One 9 mm cable has to run from a boat's petrol room to its bow, through a gas-tight bulkhead and past the batteries. It needs a protected way that lets no vapour through. The way is held at the bulkhead and at a frame whose after face is 1,540 mm ahead of it, and both will be drilled to suit. The cable enters about 900 mm abaft the bulkhead and leaves just ahead of the frame. It must be possible to draw the cable out with its plug on. The air is damp and salty. Each boat has two such runs, so 24 are made a year.

A continuous tube solves the vapour problem simply: its wall is the barrier, so only the bulkhead hole and one end of the tube need sealing. I saw it from PVC pipe, which doesn't corrode, insulates the cable and can be glued into both holes.

The pipe is 50 mm across with a 2 mm wall. The 46 mm bore leaves room for a plug beside the 9 mm cable, and a split seal can close it afterwards.

Its length is 2,480 mm: 50 mm ahead of the frame, and 870 mm beyond the bulkhead. That free end is the softest part. With pipe and cable at about 5 N per metre and a modulus of 3 GPa, it sags about 2 mm, so it needs no third support. The ends are cut square, and there are no holes in the wall.

The model, in OpenSCAD:

```openscad
// Conduit, drawn upright: z runs aft from its forward end, and the bulkhead's forward face lies at z = 1600.
// CONDUIT_YS holds the places of its two ends, measured aft from the boat's nose.

$fn = 96;

CONDUIT_D = 50;
CONDUIT_WALL = 2;
CONDUIT_YS = [2900, 5380];

eps = 0.01;

module make_tube(d, wall, length) {
    difference() {
        cylinder(d = d, h = length);
        translate([0, 0, -eps])
            cylinder(d = d - 2 * wall, h = length + 2 * eps);
    }
}

make_tube(CONDUIT_D, CONDUIT_WALL, CONDUIT_YS[1] - CONDUIT_YS[0]);
```
